- The visible neck of a greeter robot: it hides the neck's bracket and leads, and turns with the head, 80 degrees each way.
- Datum: the vertical turning axis; heights count down from the nodding axis.
- Bracket inside: a U, 49 mm across the outside of its legs and 40 mm wide. Each leg has an M3 thread 53 mm down, facing outward.
- Nodding servo: its lower end swings within 23 mm of the nodding axis.
- Chest cover: a round opening 80 mm across, its edge about 56 mm down, which must not rub.
- Fixed bearing housing: 60 mm across, top 71 mm down. Stop screws on it reach 67 mm down, within 28 mm of the axis.
- Keep the top at least 13 mm down, for the head's underside.
- A shirt collar covers the lowest part, from 49 mm down, but for a gap 26 mm wide at the back. Only light touches. 20 a year.

Twenty a year and a painted, visible surface suit a sleeve sintered in PA12, sanded and painted. A round tube is the natural shape, because it looks the same at every turn of the head.

At 75 mm across it leaves 2.5 mm all round in the chest opening. The 2.5 mm wall gives 70 mm inside, and the bracket's corners need 63 mm. It is 52 mm high, from 15 to 67 mm down, so it dips 11 mm below the opening's edge and shows no gap.

Two bosses run inward from the wall to the legs, so tightening the screws doesn't pull the tube oval. Each has a 3 mm seat for the screw head and a 6.5 mm bore out to the surface for the driver. The collar hides both bores while the head looks ahead; near either end of its turn, one of them shows in the collar's gap at the back. The tube's rims are rounded by 0.8 mm.

CAD program (CadQuery, mm):

```python
"""Neck sleeve. z counts up from the floor; the nodding axis is at z = 883."""

import cadquery as cq

SIDES = {1: "left", -1: "right"}
CLEAR = {2: 2.4, 3: 3.4, 4: 4.5, 5: 5.5, 6: 6.6}
SHEET = 3
WALL = 2.5
NECK_PITCH_Z = 883
MEDIUM = dict(name="Medium servo", long=52, wide=32, high=36, near=16, m=3, rows=(8, -18, -30), across=8.5, amps=1)  # amps at rated torque; four times as much at stall
HORN_H = 6
IDLER_GAP = 1
SLEEVE_SCREW = 53
NECK_D, NECK_LOW, NECK_TOP = 75, 816, 868


def span(servo):
    """The width between the legs of the servo's yoke."""
    return servo["high"] + HORN_H + IDLER_GAP


leg = span(MEDIUM) / 2 + SHEET
sleeve = (
    cq.Workplane("XY", origin=(0, 0, NECK_LOW))
    .circle(NECK_D / 2)
    .circle(NECK_D / 2 - WALL)
    .extrude(NECK_TOP - NECK_LOW)
    .edges("%CIRCLE")
    .fillet(0.8)
)
for side in SIDES:  # under the collar
    seat = cq.Workplane("YZ", origin=(side * leg, 0, NECK_PITCH_Z - SLEEVE_SCREW))
    sleeve = (
        sleeve.union(seat.circle(11 / 2).extrude(side * (NECK_D / 2 - leg - 1)))
        .cut(seat.circle(CLEAR[3] / 2).extrude(side * 20))
        .cut(seat.workplane(offset=side * SHEET).circle(6.5 / 2).extrude(side * 20))
    )

result = sleeve
```
